At the end of a burette's spout a soft 4 mm tube must turn from level to straight down and hold its tip still over a flask. This part guides it. The datum is the centre of the spout arm's mouth.
- Arm: a level socket, 7.9 mm across and 6 mm deep, with a 6.5 mm hole in its floor.
- Tip: its flat upper face, 9 mm across, lies 18 mm in front of the datum and 24 mm below it. The part ends there.
- The 4 mm tube is threaded through before the tip is put on.
- Pulling a cap off the tip loads the tube with 18 N downward.
- The user looks for bubbles in the tube here.
- Reagent may run down it: ethanol, dilute hydrochloric acid or dilute sodium hydroxide. It is steamed at 121 °C.
- 2,000 pieces a year.

A bent piece of plain tube does this job and needs no mould. I take clear FEP, 8 mm outside with a 1.5 mm wall. It bears the reagents and the steam, and bubbles show through it.

The bend has a radius of 18 mm, the largest that fits between the arm's mouth and the tip's axis. With the 5 mm bore, which leaves 0.5 mm all round, the 4 mm tube can be threaded through. Each end has a straight leg of 6 mm: one fills the arm's socket, the other ends square on the tip.

The outside is 0.1 mm larger than the socket, so it holds by its own grip. When the cap is pulled, the tube presses the elbow back against the socket's floor and bends it at the mouth: 18 N x 18 mm / 42.6 mm³ = 7.6 MPa, plus 0.6 MPa from the push. FEP yields at about 12 MPa.

The model, in CadQuery:

```python
"""Elbow."""

import cadquery as cq

NUT_Y = 28
NUT_L = 30
ARM_L = 63
ELBOW_D, ELBOW_WALL, ELBOW_R, ELBOW_IN, REACH, DROP = 8, 1.5, 18, 6, 139, 24
ELBOW_RUN = REACH - ELBOW_R - (NUT_Y + NUT_L + ARM_L - ELBOW_IN)
d = ELBOW_D
wall = ELBOW_WALL
run = ELBOW_RUN
drop = DROP

path = (
    cq.Workplane("YZ")
    .moveTo(run, 0)
    .lineTo(0, 0)
    .tangentArcPoint((-ELBOW_R, -ELBOW_R), relative=False)
    .lineTo(-ELBOW_R, -drop)
)

result = (
    cq.Workplane("XZ")
    .workplane(offset=-run)
    .circle(d / 2)
    .circle(d / 2 - wall)
    .sweep(path)
)
```
